Please design the thumb button that throws the tips off a pipette. It sits on a steel rod at the front of the handle. Origin: the rod's top, on its axis; y back, z up, mm.

- Rod: 3.5 across, with a groove 2.8 across from z −3.7 to −2.
- Return spring round the rod: 5.2 outside, pushing up at z −7.
- Behind: the cover's wall at y 3.3, flat for 9.5 either side, then slanting forward by 31°.
- Above: the handle's control face, crowned across to a radius of 120, comes down to z 5.4 at the middle of that wall. The button continues it, falling forward at 29°.
- Below: the grip, 31 wide with its front at y −9.3. Its rim rises to z −21 at y −7.5.

The button travels 14.5 down, over the grip, under up to 45 N. Two cover screws sit behind it at x ±6.5, z −13.5, their heads 4.2 across and 1.8 high, so service staff must be able to take it off by hand. Ethanol wipes; 6,000 a year.

The button must hold on the rod in use, yet come off by hand to bare two screws. A barb does both: it stands 0.35 mm into the rod's groove and is 2.4 mm wide. In a plain boss it would hold but not let go: the wall behind it, 1 mm thick and held at both sides, could not give 0.35 mm, so a pull would crush or tear the barb. A slit on either side, 0.6 mm wide and through to the rod's hole, therefore frees that wall from the window down to z −6, and the cover, 0.5 mm behind it, leaves it room to bend. The barb's upper face is square and would still catch on a square shoulder, so I ask the rod's designer to turn the groove's upper shoulder to 45°, from 2.8 across at z −2 to 3.5 at z −1.65. The pull it then takes is to be tested, both new and after long standing, because the return spring pulls on the barb all the time. The thumb's 45 N never loads it, because the rod's end bears on the bottom of its hole.

I mould the button in PP, which lets the barb flex between its slits, and stands ethanol. It is a 1.4 mm shell that carries on the control face above and hangs as a skirt over the grip. The skirt's lower edge rises toward the back at 39°. The rear edges stay 0.3 mm clear of the cover's wall. At the bottom of the stroke, a plain roof would come down onto the heads of the two screws with no gap left. Its underside is therefore hollowed by 0.4 mm over each head, 5 mm wide, from the rear edge forward to y 1. That leaves 0.4 mm over the pan heads, and a roof 1 mm thick.

Inside, a boss about 6.5 mm wide takes the rod with 0.04 mm of play. Its underside is relieved at the front, since at the bottom of the stroke it would otherwise strike the grip's rim. The mould opens to the front. One slide from below cores the rod's hole, and a window over the barb lets the core form its upper face. The core forms the slits and the hollows too.

The model, in build123d:

```python
"""Ejector button. Clips onto the rod, and pulls off to bare the two screws behind it.
Drawn in the handle's frame, where the rod's top is at (0, -21.5, 226)."""

from functools import cache
from math import cos, radians, sin
from build123d import *

DRAFT = 0.6
ROD_Y = -21.5
ROD_D = 3.5
ROD_Z = 134
ROD_L = 92
GROOVE_Z = (88.3, 90)
BUTTON_Z = 219
EDGE_R = 2.8
NOSE_ROWS = [(196, 16.6, -33.5, 0.4), (234, 17.6, -43, 0.8)]  # height, half width, front, fullness
NOSE_Y = -18.2
NOSE_FLAT = 9.5
NOSE_WALL = 1.4
LEAN = 30
PANEL = Plane((0, 13, 268.5), x_dir=(1, 0, 0), z_dir=(0, -cos(radians(LEAN)), sin(radians(LEAN))))
PANEL_SIDE = Plane(PANEL.origin, x_dir=PANEL.y_dir, z_dir=(1, 0, 0))
CROWN_R = 120
BEND_V = -17
BEND_R = 60
BEND_ARC = 31
CUT, KEEP = Mode.SUBTRACT, Mode.INTERSECT


def slab(plane, outline, thickness, mode=Mode.ADD):
    """An outline extruded evenly to both sides of its plane."""
    with BuildSketch(plane) as section:
        Polygon(*outline, align=None)
    extrude(section.sketch, thickness / 2, both=True, mode=mode)


def posts(places, d, start, end, mode=Mode.ADD, taper=DRAFT, plane=Plane.XY):
    """Round posts or holes, d across at start, that narrow toward end."""
    with BuildSketch(plane.offset(start)) as section:
        with Locations(*places):
            Circle(d / 2)
    extrude(section.sketch, end - start, taper=taper, mode=mode)


def blocks(places, size, start, end, mode=Mode.ADD, taper=DRAFT, plane=Plane.XY):
    """Rectangular ribs or pockets, of that size at start, that narrow toward end."""
    with BuildSketch(plane.offset(start)) as section:
        with Locations(*places):
            Rectangle(*size)
    extrude(section.sketch, end - start, taper=taper, mode=mode)


def mirrored(half):
    return [*half, *[(-x, y) for x, y in reversed(half)]]


def arch(z, half, y, crown, full):
    """Half a section, from its widest line at y to its crown. full: 0 is an ellipse, 1 a rounded square. The sides lean in for draft."""
    rise = 0.63 + 0.37 * full
    side = [(half, 0), (half - 0.04 * rise * abs(crown - y), rise), (half * (1 + full) / 2, 1.6 - rise / 2)]
    return Edge.make_bezier(*[(x, y + k * (crown - y), z) for x, k in mirrored(side)])


@cache
def over_deck(drop=0.0):
    """The room over the crowned control face, which runs down past the display and curves out to the ejector button."""
    with BuildPart() as room:
        with BuildLine(PANEL_SIDE):
            Line((90, 0), (BEND_V, 0))
            bend = JernArc((BEND_V, 0), (-1, 0), BEND_R, -BEND_ARC)
            Line(bend @ 1, bend @ 1 + (bend % 1) * 35)
        with BuildSketch(Plane(PANEL.from_local_coords((0, 90, -drop)), x_dir=(1, 0, 0), z_dir=-PANEL.y_dir)):
            Rectangle(60, 80)
            with Locations((0, -CROWN_R)):
                Circle(CROWN_R, mode=CUT)
        sweep()
    return room.part


@cache
def nose_room(grow=0.0):
    """What lies in front of the ejector button's rear edge."""
    with BuildPart() as room:
        slab(Plane.XY.offset(BUTTON_Z), mirrored([(NOSE_FLAT + 20, -50), (NOSE_FLAT + 20, NOSE_Y + grow - 12), (NOSE_FLAT, NOSE_Y + grow)]), 60)
    return room.part


def skirt_edge(lift=0.0):
    """The plane of the button's lower edge, which rises toward the back."""
    return Plane((0, -22.5, 209.5 + lift), x_dir=(1, 0, 0), z_dir=(0, -sin(radians(39)), cos(radians(39))))


@cache
def nose(inset=0.0):
    with BuildPart() as body:
        arches = [arch(z, half - inset, -8, front + inset, full) for z, half, front, full in NOSE_ROWS]
        loft([Face(Wire([a, Edge.make_line(a @ 1, a @ 0)])) for a in arches])
        add(over_deck(inset), mode=CUT)
        split(bisect_by=Plane.XZ.offset(-NOSE_Y))
        fillet([e for e in body.faces().filter_by(GeomType.BSPLINE).edges() if e.center().Z > BUTTON_Z - 2], EDGE_R - inset)
    return body.part


barb, top, back = ROD_Z + GROOVE_Z[1], ROD_Z + ROD_L, ROD_Y + ROD_D / 2
with BuildPart() as boss:
    blocks([(0, BUTTON_Z + 8)], (ROD_D + 3.4, 16.4), 40, 0.5 - NOSE_Y, plane=Plane.XZ)
    add(nose(NOSE_WALL / 2), mode=KEEP)
with BuildPart() as hollows:  # clear the cover screws' heads at the bottom of the stroke
    blocks([(-6.5, BUTTON_Z + 11), (6.5, BUTTON_Z + 11)], (5, 5), -NOSE_Y, -ROD_Y - 1, plane=Plane.XZ)
    add(over_deck(NOSE_WALL - 0.4), mode=CUT)
with BuildPart() as button:
    add(nose())
    add(nose(NOSE_WALL), mode=CUT)
    add(nose_room(-0.3), mode=KEEP)
    split(bisect_by=skirt_edge())
    add(boss.part)
    add(hollows.part, mode=CUT)
    posts([(0, ROD_Y)], ROD_D + 0.04, BUTTON_Z - 1, top, CUT, taper=0)
    slab(Plane.YZ, [(back + 0.1, barb - 1.7), (back + 0.1, barb), (back - 0.35, barb), (back - 0.35, barb - 0.6)], 2.4)
    blocks([(0, back + 1.5)], (2.4, 4), barb, top, CUT, taper=0)
    blocks([(-1.5, back + 1.25), (1.5, back + 1.25)], (0.6, 4), top - 6, barb + 0.3, CUT, taper=0)  # slits that let the barb flex
    blocks([(0, ROD_Y - 6.5)], (7.6, 6), BUTTON_Z - 1, BUTTON_Z + 1.4, CUT)  # clears the housing's rim
    blocks([(0, ROD_Y - 5.5)], (3, 5), BUTTON_Z - 1, BUTTON_Z + 4, CUT)

result = button.part
```
